We need the floor of the open bay in a sewing machine's cabinet. It closes the cabinet below the bay and lies level with a slide bed let into it. Datum: the cabinet's front right corner, x to the left, y to the rear.

- Cabinet skins bound it at y 2 and 778. It covers the right skin's top edge, out to x 0, and ends at x 825 under a partition.
- Slide bed: x 52 to 805, y 183 to 422, with a motor plate on its left end out to x 817, y 293 to 393. It is lowered in from above. The motor on that plate runs left past x 825, at y 313 to 373, and reaches 9 below the deck's underside. Two 3 mm switch leads come up past the bed's left end, at (814, 252) and (814, 256).
- Open trough below: x 146 to 780, y 62 to 160.
- Pendant post at (81, 112): cable hole 22, four M6 screws on a 72 circle, the first 20 degrees from the cabinet's right toward the rear.
- Cable grommets for 36 holes at (477, 454) and (205, 605).
- M4 rivet nuts (6 holes) at y 462, x 49, 61, 392 and 404, and at x 518, y 434 and 454.

A backing below takes the post's load. Frame tubes run under the front, rear and right edges, and across at y 487 to 527. Two frame posts of the raised rear section stand on the deck, over the frame below, at (22, 507) and (22, 758). Lint and hand contact; 120 a year.

This is a cover with many openings and little load of its own, so a flat 2 mm sheet of DC01 will do. The two frame posts stand over the frame below, so their load goes straight through the sheet. It is laser-cut in one pass, welded to the frame tubes and powder coated with the cabinet.

The bed's opening leaves 1 mm at front, rear and left end and 0.5 mm at the right end. That is enough to lower the bed in, and little enough to keep large scraps out. Only at the motor plate, from y 292 to 394, do I run the opening out through the left edge, because the motor passes through the deck's level there and would hit a strip across it. Behind the plate a gap of 8 by 21 mm stays open on each side of the motor, but the plate screens it from the bay.

An opening run out at its full width would let scraps in at the left end: beside the motor plate it would leave a gap 20 mm wide, 111 mm long in front of the plate and 30 mm behind it. So the deck reaches in to x 806 there, from y 182 to 292 and from y 394 to 423. The partition is welded on top of these two strips and stiffens them. The switch leads come up through a 10 mm hole with a grommet at (814, 254).

The trough's opening matches the trough, with 3 mm corner radii. Between it and the bed's opening 22 mm of sheet remains. The post's screws get 6.6 mm clearance holes, because their threads are in the backing. The rivet nuts get plain 6 mm holes and are set after coating, so their threads stay clean. I cut no hole that nothing uses, because lint would fall through it into the cabinet.

The model, in CadQuery:

```python
"""Deck. Here x runs to the right, so the brief's x values are negative; z runs up from the floor that the cabinet stands on."""

import math
import cadquery as cq

CLEAR = {3: 3.4, 4: 4.5, 5: 5.5, 6: 6.6, 8: 9, 10: 11}  # ISO 273 medium
RIVET_NUTS = {4: (6, 3, 10), 5: (7, 4, 12), 6: (9, 4, 13)}  # hole, plain length, whole length
RIVET_HOLE = {d: sizes[0] for d, sizes in RIVET_NUTS.items()}


def polar(radius, angle, centre=(0, 0)):
    return (centre[0] + radius * math.cos(math.radians(angle)), centre[1] + radius * math.sin(math.radians(angle)))


def ring(diameter, count, start=0, centre=(0, 0)):
    return [polar(diameter / 2, start + 360 * k / count, centre) for k in range(count)]


DEPTH = 780
SKIN = 2
DECK_Z = 605
TUBE = 40
HALF = TUBE / 2
MID_X = -845
UNDER_DECK = DECK_Z - SKIN
WALL_X = MID_X + HALF
WELL = (-780, -146, 62, 160)
POST_AT = (-81, 112)
COLLAR_HOLES = ring(72, 4, 20, POST_AT)
DECK_PORT = (-477, 454)
RISER_PORT = (-205, 605)
BED_X = (-805, -52)
BED_Y = (183, 422)
MOTOR_PLATE_Y = (293, 393)
SWITCH_LEADS_AT = (-814, 254)
CHAIN_Y = 444
CHAIN_FOOT_X = -532
CHAIN_FOOT_SCREWS = [(CHAIN_FOOT_X + 14, CHAIN_Y + dy) for dy in (-10, 10)]
TAPE_ROD = (462, 640)
TAPE_ROD_X = (-440, -13)
HOLDER_XS = (TAPE_ROD_X[0] + 1, TAPE_ROD_X[1] - 1)
HOLDER_SCREWS = [(-35, 0), (-47, 0)]
HOLDER_NUTS = [(x + side * dx, TAPE_ROD[0]) for x, side in zip(HOLDER_XS, (-1, 1)) for dx, _ in HOLDER_SCREWS]


left, bed_left, right = WALL_X, BED_X[0] - 1, BED_X[1] + 0.5  # the opening reaches the left edge only at the motor plate
deck = (
    cq.Workplane("XY", origin=(0, 0, UNDER_DECK))
    .polyline([
        (left, SKIN),
        (0, SKIN),
        (0, DEPTH - SKIN),
        (left, DEPTH - SKIN),
        (left, MOTOR_PLATE_Y[1] + 1),
        (bed_left, MOTOR_PLATE_Y[1] + 1),
        (bed_left, BED_Y[1] + 1),
        (right, BED_Y[1] + 1),
        (right, BED_Y[0] - 1),
        (bed_left, BED_Y[0] - 1),
        (bed_left, MOTOR_PLATE_Y[0] - 1),
        (left, MOTOR_PLATE_Y[0] - 1),
    ])
    .close()
    .extrude(SKIN)
)

well = (
    cq.Workplane("XY", origin=(WELL[0], WELL[2], UNDER_DECK))
    .box(WELL[1] - WELL[0], WELL[3] - WELL[2], SKIN, centered=False)
    .edges("|Z")
    .fillet(3)
)

result = (
    deck.cut(well)
    .faces(">Z")
    .workplane(origin=(0, 0, DECK_Z))
    .pushPoints([POST_AT])
    .hole(22)
    .pushPoints(COLLAR_HOLES)
    .hole(CLEAR[6])
    .pushPoints([DECK_PORT, RISER_PORT])
    .hole(36)
    .pushPoints([SWITCH_LEADS_AT])
    .hole(10)  # for a grommet
    .pushPoints(HOLDER_NUTS + CHAIN_FOOT_SCREWS)
    .hole(RIVET_HOLE[4])
)
```
